Carries a spindle that turns a 27 kg disc at 953 rpm in a vacuum. It hangs on the outside of the chamber's door.

Depths run outward from the door's outer face, on the spindle's axis.
- Door: recess 88 mm, 3 deep; O-ring on a 115 circle; six screws M6 from inside on a 100 circle.
- Rotary seal cartridge, 80 mm, from -3 to 33. An O-ring of 3 mm cord lies round it at 8, and stands out to 81.1 mm before it goes in.
- Bearing 7207 (72 x 17), from 33 to 50, fixed.
- Bearing 7206 (62 x 16), from 373.5 to 389.5. Its outer ring slides on a wave spring 4 high, 800 N.
- At 390: a plate with belt drive and motor, about 15 kg; four M6 on an 82 circle at 45°.
- Earthing brush, M10 x 1, at 322, square to the axis; it must reach the 34.8 mm shaft.
- A box stands 70 mm from the axis on one side and reaches out to 208. The motor hangs along the opposite side, 100 mm from the axis, from 85 to 390. Seen from the axis, two of the door's six screws lie at 90° to the box, and the plate's four at 45°.
- The housing warms in use. 50 a year.

Both bearing seats and the seal's bore must share one axis, so this is a turned part: hollow 6061 bar, bored from both ends.

At the door the flange is 128 mm across. It covers the O-ring and still clears the box by 6 mm. A spigot centres it. It is 2.5 mm high: at 3 mm it would be as high as the recess is deep, and could bottom there and hold the flange off the door. The seal cartridge on its step at 33 does reach the recess's floor, and can hold the flange off in the same way: the door's designer is asked to cut the recess 3.2 mm deep, which clears the cartridge by 0.2 mm and the spigot by 0.7 mm. The M6 threads there are blind, since they open to the vacuum.

The cartridge's O-ring stands at 81.1 mm before it goes in. A 0.5 mm chamfer would open the seal's bore to 81 mm only, and its edge could nick the ring. So the mouth has a lead-in of 20°, 2.5 mm long, which opens it to 81.8 mm.

Behind a cone the body drops to 100 mm. That is what the rear screws need: on their 82 circle they keep 7 mm of wall to the 62 mm seat and 6 mm outside. The motor's 150 N at 390 mm gives 58 N m, under 1 MPa in a 100/50 tube.

The front seat is 0.016 mm tight, and its shoulder fixes the 7207. The rear one is 0.016 mm loose and 20.5 deep: 4 for the spring, 16 for the bearing and 0.5 spare. As the aluminium grows, the ring slides and the preload stays. The front seat outgrows its ring too, by 0.0008 mm per K: its grip is gone after about 19 K, and from there the spring, pulling through the shaft, holds the 7207 on its shoulder.

A cross hole leads the brush through the wall to the shaft. It is on the box's side, beyond the box's end and away from the motor.

CAD program (CadQuery, mm):

```python
"""Spindle housing."""

import cadquery as cq

PITCH = 1
PILOT = 0.2
RACE = 0.016
LEAD_IN = 0.5
FLOAT = 0.5  # end room of a bearing ring that slides in its seat
DOOR_T = 40
DOOR_GAP = 18
FACE = -DOOR_GAP - DOOR_T
HOUSING_Z = -448
HOUSING_D = 100
SEAL_Z = -91
SPIGOT_H = 2.5  # stays off the floor of the door's recess
SEAL_MOUTH = (0.9, 2.5)  # lead-in for the cartridge's O-ring, at 20 degrees: on the radius, and along the bore
REAR_BEARING_Z, PRELOAD_H, BRUSH_Z = HOUSING_Z + FLOAT, 4, -380


def tapped(body, place, points, size, depth):
    """Blind threads at the points of the place, each with its core hole, which runs on for 2.5 pitches."""
    return (
        body.copyWorkplane(place)
        .pushPoints(points)
        .cboreHole(size - PITCH, size, depth, depth + 2.5 * PITCH)
    )


def make_spindle_housing():
    """The rear bearing's outer ring slides on a spring, so the preload stays as the housing warms.
    z = 0 lies 58 mm inside the door's outer face, and z falls outward; the box is toward +y."""
    seat, small, large = REAR_BEARING_Z + 16 + PRELOAD_H, (62 + RACE) / 2, (72 - RACE) / 2
    spigot, top, c = 44 - PILOT / 2, FACE + SPIGOT_H, LEAD_IN

    body = (
        cq.Workplane("XZ")
        .polyline([
            (40, top - SEAL_MOUTH[1]),
            (40 + SEAL_MOUTH[0], top),
            (spigot - c, top),
            (spigot, top - c),
            (spigot, FACE),
            (64 - c, FACE),
            (64, FACE - c),
            (64, FACE - 40),
            (HOUSING_D / 2, FACE - 54),
            (HOUSING_D / 2, HOUSING_Z + c),
            (HOUSING_D / 2 - c, HOUSING_Z),
            (small + c, HOUSING_Z),
            (small, HOUSING_Z + c),
            (small, seat),
            (25 + c, seat),
            (25, seat + c),
            (25, SEAL_Z - 17 - c),
            (25 + c, SEAL_Z - 17),
            (large, SEAL_Z - 17),
            (large, SEAL_Z - c),
            (large + c, SEAL_Z),
            (40, SEAL_Z),
        ])
        .close()
        .revolve(360, (0, 0), (0, 1))
    )

    front = cq.Workplane("XY", origin=(0, 0, FACE))
    housing_screws = front.polarArray(50, 0, 360, 6).vals()
    body = tapped(body, front, housing_screws, 6, 16)

    rear = cq.Workplane("YX", origin=(0, 0, HOUSING_Z))
    plate_screws = rear.polarArray(41, 45, 360, 4).vals()
    # the array's places are local to the rear face
    body = tapped(body, rear, plate_screws, 6, 16)

    brush = cq.Workplane("ZX", origin=(0, HOUSING_D / 2, BRUSH_Z))
    body = tapped(body, brush, [(0, 0)], 10, 10)
    return body.copyWorkplane(brush).pushPoints([(0, 0)]).hole(6, 27)


result = make_spindle_housing()
```
